The hot cast door of a laboratory oven needs an outer cover that people can touch. Aim for less than 60 °C.

Positions are from the door's centre, seen from the front; depths are from the front face of the door's insulating pad.

- The cover's back lies on this pad, which is 338 mm square and 15 mm thick, with a 268 mm square opening.
- In the opening lies the window's steel retainer, hot, 266 mm square, its front 3.5 mm behind the datum. Its twelve M4 screw heads, three along each side at 125 mm from centre, end 0.4 mm behind the datum.
- Door frame: 338 mm square, hot; its sides must not touch the cover.
- Two ceramic spacers, 8 mm across, for M4 screws, 164 mm above and below centre.
- Two pivot blocks stick out forward, each 26 mm wide and 12 mm high, centred 142.3 mm above and below, with a 1.5 mm bush flange on the outer side. They are already on the frame when the cover goes on.
- View through the frame: 198 mm square.
- A 10 mm rubber buffer can press on the front, 150 mm right and 156 mm up.
- The steel yoke that carries the door can touch the front's left edge, 156 mm above and below centre.
- The cabinet's front is 36 mm behind the datum, 1.2 mm nearer under vacuum; stay clear.
- 400 a year, indoors.

Heat must find few ways into this part, so it is a thin shell that meets the hot frame only through two screws with ceramic spacers and the insulating pad.

The air round the frame sets how hot the sides get when the oven runs at its full 200 °C. A gap of only 2 mm passes about 15 W/m²K and the cover's outside sheds about 10, so in a 25 °C room a frame at 100 °C, a fair estimate for that setting, would bring the sides to 25 + 75 x 15 / 25 = 70 °C, 10 °C too much. So the cover is 350 mm square: 5 mm of air passes only about 6 W/m²K, which brings the sides to 25 + 75 x 6 / 16 = 53 °C, and the frame's bare aluminium radiates little.

The front still misses 60 °C round the window. There 3.5 mm of air passes about 9 W/m²K and the black retainer radiates about 8, which can bring the sheet to 25 + 75 x 17 / 27 = 72 °C, less what it leads away to its cooler edge. The retainer's screw heads, 0.4 mm behind the front, can make hotter spots. The cover must lie on the pad, so it can't stand further off. The lead engineer must choose: accept this front with its sign, or lower the oven's top setting.

The front carries a hot-surface sign (IEC 60417-5041), 25 mm high, in the 33 mm between the window and the lower pivot block's cut-out; this warns people but does not cool the cover. It is a polyester label with an adhesive for 120 °C, stuck on after painting.

It is a pan of 1 mm DC01, laser cut, folded on four sides and painted. At 350 mm square outside it keeps a 5 mm air gap round the frame. It is 32 mm deep, which hides the pad and most of the frame's edge and ends 5 mm before the cabinet, or 3.8 mm under vacuum. The corners are relieved at the bends, and the flanges close to about 0.35 mm, so they need no weld.

The window is 200 mm square, 1 mm outside the view on each side. Two closed cut-outs of 31 x 18 mm let the cover pass over the pivot blocks from the front, with 2.5 mm free at the sides, 3 mm on the inner side and 1.5 mm past the bush flange.

Thin sheet is enough where the buffer lands, because the pad backs it there, and where the yoke touches, because the fold stiffens the edge.

CAD program (OpenSCAD, mm):

```openscad
// Door cover. z = 0 is its front face, 1 mm in front of the pad's front face; z runs towards the cabinet.
// The hot-surface sign below the window is a label and isn't drawn.

$fn = 96;

CLEAR_4 = 4.5;
SKIN = 1;
DOOR = 350;  // leaves 5 mm of air round the hot frame
COVER_H = 32;
WINDOW = 200;
WINDOW_R = 7;
COVER_SCREW = 164;
YOKE_T = 10;
YOKE_H = 322;
PLAY = 0.2;
BUSH_RIM_T = 1.5;
BLOCK_T = 12;
BLOCK_Z = YOKE_H / 2 - YOKE_T - SKIN - PLAY - BUSH_RIM_T;  // outer face of a block
BLOCK_MID = BLOCK_Z - BLOCK_T / 2;
NOTCH = [31, 18];  // in the cover, round each block
eps = 0.01;

module pad(size, z0, z1) {
    translate([0, 0, z0])
        linear_extrude(z1 - z0)
            square(size, center = true);
}

module rounded_rectangle(w, h, r) {
    hull()
        for (x = [-1, 1], y = [-1, 1])
            translate([x * (w / 2 - r), y * (h / 2 - r)])
                circle(r);
}

// Section of a sheet with two legs bent up at an inner radius of one thickness.
module channel(w, h, t) {
    intersection() {
        translate([0, h])
            difference() {
                rounded_rectangle(w, 2 * h, 2 * t);
                rounded_rectangle(w - 2 * t, 2 * (h - t), t);
            }
        square([w, 2 * h], center = true);
    }
}

// One sheet with two flanges, which reach further out above the corner relief.
module folded(across, along, h, t) {
    linear_extrude(along - 5 * t, center = true)
        channel(across, h, t);
    linear_extrude(along - 2.5 * t, center = true)
        for (side = [-1, 1])
            translate([side * (across - t) / 2, h / 2 + 1.25 * t])
                square([t, h - 2.5 * t], center = true);
}

// Four flanges folded up, with relieved, nearly closed corners.
module pan(w, length, h, t) {
    rotate([90, 0, 0]) folded(w, length, h, t);
    rotate([90, 0, 90]) folded(length, w, h, t);
}

COVER_HOLES = [[0, COVER_SCREW], [0, -COVER_SCREW]];

difference() {
    pan(DOOR, DOOR, COVER_H, SKIN);

    translate([0, 0, -eps])
        linear_extrude(SKIN + 2 * eps)
            rounded_rectangle(WINDOW, WINDOW, WINDOW_R);

    for (y = [BLOCK_MID, -BLOCK_MID])
        translate([0, y, 0])
            pad(NOTCH, -eps, SKIN + eps);

    for (p = COVER_HOLES)
        translate([p[0], p[1], -eps])
            cylinder(h = SKIN + 2 * eps, r = CLEAR_4 / 2);
}
```
